A touring stage, 2.8 m across, comes apart into quarters. This part is a quarter's curved edge member. It is used at two levels, and one piece should fit every place. Sixteen are needed a year.

Datum: the stage's centre; angles run from the quarter's first seam to 90 degrees.

- Skirt: inner radius 1,394; screws at 1.5, 45 and 88.5 degrees, and a hatch's at 14 and 36.
- Legs: 40 mm square, at radius 1,374, at 8 and 53 degrees; the next quarter's first leg stands at 98. M12 levelling studs rise 28 mm into the lower member.
- Deck screws from below: radius 1,374, at 42 and 64 degrees.
- Railing rods: M10, vertical, radius 1,374, at 25, 55 or 85 degrees; up to 4 kN. Each post also stands on a 40 mm square stub, welded to the upper member's inner face at the same angle. A push on the railing doesn't lift the member, but twists it with up to 407 N m.
- Desk: 20 mm round bosses pass through at 9.7 and 86.3 degrees, parallel to 3 and 93 degrees.
- Load: 1,000 N anywhere between its own two legs.

A curved member with screws on several faces suits square tube: 40 x 40 x 2 in S235, rolled to a centre-line radius of 1,374 mm. Its outer face then backs the skirt at 1,394. Cutting arcs from plate and welding them into a box would take far more work.

The legs stand 1,052 mm apart. Between them, the weakest section is at 25 degrees, where a 20 mm hole crosses top and bottom. A 1,000 N load there gives 247 N m. On the reduced section that is about 120 MPa, not counting the tube welded into the hole.

That short, thick tube takes the railing rod's clamping, so the hoop's walls aren't crushed. For the deck screws, an 11 mm hole below passes the head and a 5.5 mm hole above seats it.

A railing post twists the upper hoop with up to 407 N m. If one side of the hoop took it all, the shear in whole walls would be 407,000 / (2 x 38 x 38 x 2) = 70 MPa. But a 20 mm hole leaves only 18 of a wall's 38 mm. At an open one the shear would be 70 x 38 / 18 = 148 MPa, and S235 yields in shear at about 136 MPa. The boss hole at 86.3 degrees is open right beside a post at 85.

So every 20 mm hole of an upper hoop that holds no rod's tube or boss must get a tube too, 20 mm across with a 4 mm wall, welded in at both ends and ground flush. Its two walls make up for the 20 x 2 mm cut out within 5 mm of its length. Then the 70 MPa of shear and the 120 MPa of bending amount to about 170 MPa, and S235 yields at 235 MPa.

I drill every hole in every hoop, so one jig serves all sixteen. Each end stops about 0.5 mm short of the seam.

The part in FreeCAD (millimetres):

```python
"""Hoop."""

import math

import FreeCAD as App
import Part
from FreeCAD import Vector

STAGE_R = 1400
SKIRT_T = 6
FRONT, REAR, LEFT = 245, 65, 155  # where the quarters of the touring stage begin
WIDE_PANEL = 50
RING_R = 1330  # circle of the posts and the rail
POSTS = range(0, 360, 60)
POST_RODS = [(-38, 0), (44, 0)]
LECTERN_AT = 158
LECTERN_BOLT = 160
LECTERN_BOSS_L = 56
TUBE, TUBE_WALL = 40, 2
CRUSH_D = 20
WELD_GAP = 0.1
HOOP_R, HOOP_GAP = STAGE_R - SKIRT_T - TUBE / 2, 0.02  # the gap at each end, in degrees
LEGS_AT = (8, 53)
HOOP_SCREWS = (WIDE_PANEL - 8, WIDE_PANEL + 14)
SKIRT_SCREWS = (1.5, 45, 88.5)
HATCH_AT = 25
HATCH_SCREWS = (HATCH_AT - 11, HATCH_AT + 11)
O = Vector(0, 0, 0)
X = Vector(1, 0, 0)
Z = Vector(0, 0, 1)


def sin(angle):
    return math.sin(math.radians(angle))


def cos(angle):
    return math.cos(math.radians(angle))


def radial(radius, angle, z=0):
    return Vector(radius * cos(angle), radius * sin(angle), z)


def bore(at, along, d, depth):
    """A drill that runs 1 mm past both ends of the bore."""
    return Part.makeCylinder(d / 2, depth + 2, at - along, along)


def stepped(at, along, near, far, size):
    """Across a square tube: a sleeve or a screw's head passes the near wall and bears on the far one."""
    return [bore(at, along, far, size), bore(at, along, near, TUBE_WALL + 1)]


def rounded_square(size, radius):
    half = size / 2
    c = half - radius
    side = Part.makeLine(Vector(half, -c, 0), Vector(half, c, 0))
    corner = Part.makeCircle(radius, Vector(c, c, 0), Z, 0, 90)
    edges = [e.rotated(O, Z, a) for a in (0, 90, 180, 270) for e in (side, corner)]
    return Part.Face(Part.Wire(edges))


def tube_section(size, wall):
    outer = rounded_square(size, 1.5 * wall)
    inner = rounded_square(size - 2 * wall, 0.5 * wall)
    return outer.cut(inner).Faces[0]


CRUSH_HOLE = CRUSH_D + WELD_GAP
LECTERN_BOSSES = [
    App.Placement(O, App.Rotation(Z, LECTERN_AT - quarter))
    * App.Placement(Vector(STAGE_R, k * LECTERN_BOLT, 0), App.Rotation())
    for quarter, k in ((REAR, -1), (LEFT, 1))
]  # in their quarters
POSTS_AT = sorted({(post - FRONT) % 90 for post in POSTS})  # in their quarters

bores = [bore(radial(HOOP_R, a, TUBE / 2), -Z, 13.5, TUBE) for a in LEGS_AT]
for a in HOOP_SCREWS:
    bores += stepped(radial(HOOP_R, a, -TUBE / 2), Z, 11, 5.5, TUBE)
for a in POSTS_AT:
    bores.append(bore(radial(RING_R + POST_RODS[1][0], a, TUBE / 2), -Z, CRUSH_HOLE, TUBE))
for at in LECTERN_BOSSES:
    bores.append(bore(at.multVec(Vector(-7, 0, 0)), at.Rotation.multVec(-X), CRUSH_HOLE, LECTERN_BOSS_L - 5))
for a in SKIRT_SCREWS + HATCH_SCREWS:
    bores.append(bore(radial(HOOP_R + TUBE / 2, a), -radial(1, a), 3.3, TUBE_WALL + 1))

section = tube_section(TUBE, TUBE_WALL)
section.rotate(O, X, 90)
section.translate(Vector(HOOP_R, 0, 0))
section.rotate(O, Z, HOOP_GAP)
hoop = section.revolve(O, Z, 90 - 2 * HOOP_GAP)
hoop = hoop.cut(bores)

result = hoop
Part.show(result)
```
